The pump body of a zinc die casting machine stands in the melt. Its metal passages are drilled from outside, and two of the drillings need closing at their mouths.

- Each mouth has an M24×2 thread, 24 mm deep, and round it a machined flat seat 44 mm wide.
- The body is hot-work cast steel.
- The metal inside reaches 41 MPa at every shot, for 10 million shots. None may leak back into the bath.
- Molten zinc at 400 to 430 °C surrounds the part and attacks plain steel.
- It must come out with a spanner, so that the passages can be cleaned.
- One mouth looks down. The pot's floor is at least 30 mm below it.
- 240 a year, two for each machine.

No rubber or copper seal lasts in molten zinc, so steel must seal on steel. The plug has a 38 mm head, whose underside is ground and pulled down on the body's flat seat by the thread.

It is turned from H13, which keeps its strength at 430 °C and grows with heat much like the body. Nitriding slows the zinc's attack and helps to keep the thread from seizing.

If metal creeps along the thread to the seat, 41 MPa on a 24 mm circle push with 18.5 kN. The thread is 13 mm long, 11.5 mm without its chamfer. Over half of the cylinder π × 24 × 11.5 mm that is 43 MPa. The seat stays shut only if the thread pulls harder than the metal pushes, so the plug is tightened to 300 N m. At a friction of 0.15 that pulls with 65 kN. At each shot 46 kN of it stay on the seat, 68 MPa on the ring from 24 to 38 mm, against the metal's 41 MPa. The thread then carries 150 MPa, which hot-work steel bears at 430 °C. A 21 mm relief lets the head come down fully.

The head is only 12 mm high and leaves room above the pot's floor. Two flats, 32 mm apart, start 3 mm from the seat, so the sealing ring stays whole.

The part in OpenSCAD (millimetres):

```openscad
// Passage plug.

$fn = 96;

eps = 0.01;
BOTH = [-1, 1];
FINE = 2;  // pitch of the plug's thread
PLUG_D = 24;
thread_length = 17;
relief_d = PLUG_D - 1.5 * FINE;
head_d = 38;
head_height = 12;
edge = 1.5;  // chamfer of both ends

// The thread with its relief, and the head, turned about z.
module shaft() {
    rotate_extrude()
        polygon([
            [0, -thread_length],
            [PLUG_D / 2 - edge, -thread_length],
            [PLUG_D / 2, -thread_length + edge],
            [PLUG_D / 2, -2 * FINE],
            [relief_d / 2, -2 * FINE],
            [relief_d / 2, 0],
            [head_d / 2, 0],
            [head_d / 2, head_height - edge],
            [head_d / 2 - edge, head_height],
            [0, head_height]
        ]);
}

// Cutters that leave two flats, open at the top.
module spanner_flats(across, z0, z1) {
    for (s = BOTH)
        translate([s * across * 3 / 4, 0, (z0 + z1 + eps) / 2])
            cube([across / 2, 2 * across, z1 - z0 + eps], center = true);
}

difference() {
    shaft();
    spanner_flats(32, 3, head_height);
}
```
